Underside of a tall, narrow indoor robot on four wheels. It closes the base and holds the skirt. Every kilogram low down helps the robot stand. 20 a year.

Datum: column axis, y rearward, z from the floor, mm.
- Hangs from four M6 posts at (±130, −8/694), ends at z 36.
- Two M8 studs of anti-tip balls pass at (±75, −62), clamping it to arms at z 36.
- Skirt brackets stand on it, held by 3.5 mm screws from below: (±139.8, −38.9), (±110, 755), (±243, 140/540/740).
- Wheels: 152 across, x ±200 to ±250, axles at y 50 and 640, z 76. Their motor mounts reach down to z 40 at x ±184 to ±194. The rear axle rocks 1.8° each way about x 0, z 145, which lowers a wheel by 7 mm and its mount to z 34.
- Not below z 28. Sag under 2 mm.
- Room: x ±275; y up to 790; front edge behind a shallow V from (0, −105) to (±275, −45).

Weight is welcome here, so I choose steel: 4 mm of laser-cut S235 weighs about 12 kg, and all of it lies 32 to 36 mm above the floor. Between posts 702 mm apart it sags about 1 mm under its own weight.

The outline is 510 mm wide and runs from y −78 to 774, far enough for every skirt bracket. Its front follows the V.

At plate height a front wheel is up to 65 mm long each way from its axle, and a rear wheel up to 69 mm when its axle rocks it down. The openings start at x ±174, clear of the motor mounts, which at the rear then dip to the plate's level. They reach 74 mm from the axle, which leaves 9 mm at the front wheels and 5 mm at the rear ones. Ahead of the front wheels this would leave a strip 12 to 29 mm wide, held at one end only, so those openings run out through the front edge. Their inner corners are rounded to 8 mm.

Holes are plain clearance holes: 6.6, 9 and 4.5 mm.

The model, in build123d:

```python
"""Belly plate. Its underside is at z = 0 here, which is 32 mm above the floor."""

import math
from build123d import *

CUT = Mode.SUBTRACT
X, Y, Z = Vector(1, 0, 0), Vector(0, 1, 0), Vector(0, 0, 1)
sin, cos, tan = (lambda degrees, f=f: f(math.radians(degrees)) for f in (math.sin, math.cos, math.tan))


def grid(us, vs):
    return [(u, v) for u in us for v in vs]


def both_sides(half):
    """A symmetric outline from its points on the plus side."""
    return [*half, *((-p[0], *p[1:]) for p in half[::-1] if p[0])]


AXLE_Y = (50, 640)
BASE_X, NOSE_Y, TAIL_Y, NOSE_ANGLE = 290, -118, 802, 12.5
CLEAR = {2.5: 2.9, 3: 3.4, 4: 4.5, 5: 5.5, 6: 6.6, 8: 9}  # ISO 273, medium
TUBE = 40
RAIL_X = 235
CROSS_Y = (-8, *AXLE_Y, 694)
BELLY_T = 4
POSTS = grid((-130, 130), (CROSS_Y[0], CROSS_Y[-1]))
SKIRT_LUGS = (140, 540, 740)
LUG_X = 150
LUG_REACH = 42
TIP_GUARD = (75, -62)


def outline(points, radius=0):
    """Sketch of a polygon; a third number on a point is that corner's own radius."""
    with BuildSketch() as sketch:
        Polygon(*(p[:2] for p in points), align=None)
        for r in sorted({(*p, radius)[2] for p in points} - {0}):
            fillet([v for v in sketch.vertices() if any((*p, radius)[2] == r and math.dist(p[:2], (v.X, v.Y)) < 1e-4 for p in points)], r)
    return sketch.face()


def oblong(u0, u1, v0, v1, radius=0):
    return outline([(u0, v0), (u1, v0), (u1, v1), (u0, v1)], radius)


def disc(diameter, u=0, v=0):
    return Face(Wire.make_circle(diameter / 2, Plane((u, v, 0))))


def pad(sketches, axis, start, end, mode=Mode.ADD):
    """Extrudes sketches along "x" (drawn in y, z), "y" (drawn in x, z) or "z" (drawn in x, y)."""
    plane, way = {"x": (Plane.YZ, X), "y": (Plane.XZ, Y), "z": (Plane.XY, Z)}[axis]
    faces = [Pos(way * start) * plane.location * s for s in (sketches if isinstance(sketches, list) else [sketches])]
    extrude(faces, abs(end - start), dir=way * (1 if end > start else -1), mode=mode)


def rounds(diameter, centres, axis, start, end, mode=Mode.ADD):
    pad([disc(diameter, *c) for c in centres], axis, start, end, mode)


def holes(diameter, centres, axis, start, end):
    rounds(diameter, centres, axis, start, end, CUT)


def make_plate(sketch, thickness, *drillings):
    """A flat plate with groups of holes, each a diameter and its centres."""
    with BuildPart() as part:
        pad(sketch, "z", 0, thickness)
        for diameter, centres in drillings:
            holes(diameter, centres, "z", 0, thickness)
    return part.part


def lug_places(along):
    """Where the lugs meet each cover's outer wall; x points inward."""
    return {"nose": [Pos(s * LUG_X, NOSE_Y + LUG_X * tan(NOSE_ANGLE)) * Rot(0, 0, 90 + s * NOSE_ANGLE) for s in (1, -1)],
            "tail": [Pos(s * 110, TAIL_Y) * Rot(0, 0, -90) for s in (1, -1)],
            1: [Pos(BASE_X, y) * Rot(0, 0, 180) for y in along], -1: [Pos(-BASE_X, y) for y in along]}


def lug_holes(places, reach):
    return [tuple((place * Pos(reach, 0)).position)[:2] for place in places]


def skirt_lug_screws():
    return lug_holes(sum(lug_places(SKIRT_LUGS).values(), []), LUG_REACH + 5)


def chassis_plan(tail):
    edge = RAIL_X + TUBE / 2
    return outline(both_sides([(60, -78), (edge, -36), (edge, tail)]), 6)


with BuildPart() as part:
    add(make_plate(chassis_plan(TAIL_Y - 28), BELLY_T, (CLEAR[6], POSTS), (CLEAR[8], both_sides([TIP_GUARD])), (4.5, skirt_lug_screws())))
    pad([oblong(s * 174, s * 300, y - (120 if y < 100 else 74), y + 74, 8) for s in (1, -1) for y in AXLE_Y], "z", 0, BELLY_T, CUT)

result = part.part
```
